- Left half of the white shell round a robot's torso frame; 50 a year, with a mirrored right half meeting it on the middle plane.
- Datum: neck axis and floor; x forward, z up, in mm.
- Below it, a floating base cover tops out at z 404. The shell ends at z 1055, hidden inside a shoulder cover.
- An opening runs through the torso from side to side. Its corners (x, z) are (-72, 604), (112, 604), (8, 988), (-52, 984), with radii 72, 62, 26, 26. A 2 mm sleeve lines it and is bonded to this half.
- Frame pads take M4 screws 15 from the middle: at the back at z 480 and 830, in front at about z 735 and 980. The pads shift up to 2 each way on the welded frame, until the halves stand true.
- An 8 mm hexagon post for the screen, fixed to the frame, passes through the front at about z 712, 26 from the middle.
- Visitors lean on it; staff wipe it daily.

This is a skin, since the frame carries the load. I vacuum form it from 5 mm ABS: the skin has about 1.6 times the area of the sheet it is drawn from, so the wall comes out at about 3 mm on average, and thinner at the corners.

A closed tube with a waist and a side opening could never leave a tool, so the shell is split on the middle plane and each half is pulled sideways. For that, the front is crowned by 5 degrees and the back by 10. The split edge stops 0.15 mm short of the plane, so the halves meet without forcing.

Round the opening the skin rolls inward at 18 mm radius to meet the sleeve, with 0.15 mm of play for the bond. This hides the sheet's edge and stiffens the largest cutout.

The lower edge sits at z 406.5, a 2.5 mm gap above the base cover, so that cover can float. Four 4.5 mm holes take the M4 screws. The screen's post passes through a 14 mm hole. The post is 9.2 mm across its corners and the shell may sit up to 2 mm off the frame, so the hole needs at least 13.2 mm. An 11 mm hole would leave 0.9 mm all round, and the skin could foul the post by 1.1 mm; 14 mm leaves 2.4 mm.

The part in build123d (millimetres):

```python
"""Torso left."""

from functools import cache
from math import cos, hypot, pi, radians, sin, tan
from build123d import *

WALL = 3
SEAM = 0.15
SKIRT_TOP = 404
WAIST_GAP = 2.5
TORSO = [(384, -178, 157, 121), (404, -165, 145, 111), (422, -160, 140, 105), (448, -157, 143, 101), (485, -155, 153, 96), (530, -155, 170, 90),
         (580, -156, 190, 88), (630, -158, 194, 90), (680, -160, 182, 93), (730, -161, 166, 95), (780, -158, 150, 98), (830, -152, 134, 100),
         (880, -144, 119, 103), (930, -136, 103, 105), (980, -128, 87, 108), (1030, -120, 71, 110), (1080, -113, 55, 113)]
TORSO_TOP, TORSO_TAPER, TORSO_R, TORSO_DRAFT = 1055, 9.2, (42, 50), (5, 10)
OPENING = [(-72, 604), (112, 604), (8, 988), (-52, 984)]  # corners in x and z
OPENING_R, MOUTH_R, LINER_T = (72, 62, 26, 26), 18, 2
LEAN = 17.5
FACE = Plane((196, 0, 967), x_dir=(0, 1, 0), z_dir=(cos(radians(LEAN)), 0, sin(radians(LEAN))))  # at the screen's centre
REAR_POST = (-88, 40)
STRUT_DEPTH = 131
REAR_TIES, FRONT_TIES, TIE_FACE = (480, 830), (-236, 20), 7  # heights; places along the screen; face ahead of the tube's middle
PAD_Y = 15
CRADLE_POST_Y = 26
UP = (0, 0, 1)
BEHIND = (-1, 0, 0)
RIGHT = (0, -1, 0)
HANGING = (Align.CENTER, Align.CENTER, Align.MAX)
CUT, CLIP = Mode.SUBTRACT, Mode.INTERSECT
SIDE = Plane.XZ  # sketches in x and z


def facing(point, way=UP):
    """A place whose z points that way."""
    return Plane(point, z_dir=way).location


def rounded(points, radii):
    """A polygon with a radius at each corner; 0 leaves it sharp."""
    with BuildSketch() as shape:
        Polygon(*points, align=None)
        for point, radius in zip(points, radii if isinstance(radii, (list, tuple)) else [radii] * len(points)):
            if radius > 0:
                fillet(vertices().sort_by_distance(point)[0], radius)
    return shape.sketch


def grown(points, by):
    """A polygon's corners with each side moved to its right by so much."""
    points, moved = [Vector(*p) for p in points], []
    for k, p in enumerate(points):
        a, b = ((q - r).normalized().cross(Vector(UP)) for q, r in ((p, points[k - 1]), (points[(k + 1) % len(points)], p)))
        moved.append(tuple(p + (a + b) * (by / (1 + a.dot(b))))[:2])
    return moved


def bore(diameter, depth, places):
    """Holes in the part at hand, down from each place."""
    with Locations(*places):
        Cylinder(diameter / 2, depth, align=HANGING, mode=CUT)


def block(x, y, z, mode=Mode.ADD):
    """A box between two values of each of x, y and z."""
    with Locations((sum(x) / 2, sum(y) / 2, sum(z) / 2)):
        Box(*(abs(b - a) for a, b in (x, y, z)), mode=mode)


def seat(form, start, way):
    """Where a line from inside leaves a form, with z along the surface's normal."""
    point, normal = max(form.find_intersection_points(Axis(start, way)), key=lambda hit: hit[0].dot(Vector(way)))
    return facing(point, normal if normal.dot(Vector(way)) > 0 else -normal)


def plan_points(half, z, inset=0.0, slopes=None):
    """A half plan and its mirror image, from the tail round to the tail; slopes says how each point moves with the height."""
    loop, slopes = ([Vector(x, y, 0) for x, y in row[::-1] + [(x, -y) for x, y in row[1:-1]]][::-1] for row in (half, slopes or [(0, 0)] * len(half)))
    inward = [Vector(UP).cross((loop[(k + 1) % len(loop)] - loop[k - 1]).normalized()) for k in range(len(loop))]
    return [p + Vector(0, 0, z) + way * inset * hypot(1, way.dot(slope)) for p, way, slope in zip(loop, inward, slopes)]


def plan(half, z, inset=0.0):
    """The smooth closed outline through a half plan and its mirror image."""
    loop = plan_points(half, z, inset)
    across = (loop[0] - loop[-2]) / 2
    return Face(Wire([Edge.make_spline(loop[-1:] + loop, [across, across], parameters=list(range(len(loop) + 1)), scale=False)]))


def between(low, high, share):
    return [(a + (c - a) * share, b + (d - b) * share) for (a, b), (c, d) in zip(low, high)]


def torso_plan(row, inset):
    """A wedge with round corners, narrow at the back; front and back are crowned to leave the tool."""
    below, above = TORSO[max(row - 1, 0)], TORSO[min(row + 1, len(TORSO) - 1)]
    lean = [inset * (hypot(1, (b - a) / (above[0] - below[0])) - 1) for a, b in zip(below, above)]
    z, tail, nose, half = TORSO[row]
    taper, half, ends = radians(TORSO_TAPER), half - lean[3], []
    for end, way, radius, draft in zip((nose - lean[2], tail + lean[1]), (1, -1), TORSO_R, map(radians, TORSO_DRAFT)):
        x = end - way * (radius + (half + end * tan(taper) - radius) * tan(draft))
        y = half + x * tan(taper) - radius / cos(taper)
        turns = [2 * draft + (pi / 2 + way * taper - 2 * draft) * k / 4 for k in range(5)]
        corner = [(x + way * (radius - inset) * cos(a), y + (radius - inset) * sin(a)) for a in turns]
        ends.append([(end - way * inset + (corner[0][0] - end + way * inset) * k * k, corner[0][1] * k) for k in (0, 0.4, 0.75)] + corner)
    flank = [between([ends[0][-1]], [ends[1][-1]], k)[0] for k in (0.1, 0.27, 0.5, 0.73, 0.9)]
    return plan(ends[0] + flank + ends[1][::-1], z)


@cache
def torso_form(inset=0.0):
    with BuildPart() as form:
        loft([torso_plan(row, inset) for row in range(len(TORSO))])
    return form.part


def opening_plan(grow=0.0):
    return SIDE * rounded(grown(OPENING, grow), [r + grow for r in OPENING_R])


@cache
def opening_form(grow=0.0):
    with BuildPart() as form:
        extrude(opening_plan(grow), amount=200, both=True)
    return form.part


@cache
def open_torso_form(inset=0.0):
    """The torso with its opening from side to side, rounded at both mouths."""
    with BuildPart() as form:
        add(torso_form(inset))
        add(opening_form(inset - LINER_T), mode=CUT)
        fillet([e for w in faces().sort_by(SortBy.AREA)[-1].inner_wires() for e in w.edges()], MOUTH_R - inset)
    return form.part


TIE_DEPTH = STRUT_DEPTH - TIE_FACE
TIES = {"Back pad low": Plane((REAR_POST[0] - TIE_FACE, 0, REAR_TIES[0]), x_dir=RIGHT, z_dir=BEHIND).location,
        "Back pad high": Plane((REAR_POST[0] - TIE_FACE, 0, REAR_TIES[1]), x_dir=RIGHT, z_dir=BEHIND).location,
        "Front pad low": FACE.location * Pos(0, FRONT_TIES[0], -TIE_DEPTH),
        "Front pad high": FACE.location * Pos(0, FRONT_TIES[1], -TIE_DEPTH)}
PAD_SHIFT = {"Back pad low": 0, "Back pad high": 0, "Front pad low": 24, "Front pad high": 24}  # the shell's screws, above the tie's middle
CRADLE_POSTS = [TIES["Front pad low"] * Pos(side * CRADLE_POST_Y, 0) for side in (1, -1)]


@cache
def torso_seat(pad):
    """The place of the left shell's screw at a pad."""
    tie = TIES[pad] * Pos(0, PAD_SHIFT[pad])
    return seat(torso_form(), tie.position + Vector(0, PAD_Y, 0), tie.z_axis.direction)


@cache
def make_torso_left():
    with BuildPart() as part:
        add(open_torso_form())
        block((-300, 300), (SEAM, 200), (SKIRT_TOP + WAIST_GAP, TORSO_TOP), CLIP)  # two halves, to leave the forming tool
        add(opening_form(LINER_T + SEAM), mode=CUT)
        add(open_torso_form(WALL), mode=CUT)
        bore(4.5, 3 * WALL, [torso_seat(pad) * Pos(0, 0, WALL) for pad in TIES])
        bore(14, 20, [CRADLE_POSTS[0] * Pos(0, 0, 25)])  # clears the screen's post wherever the pads let the shell sit
    return part.part


result = make_torso_left()
```
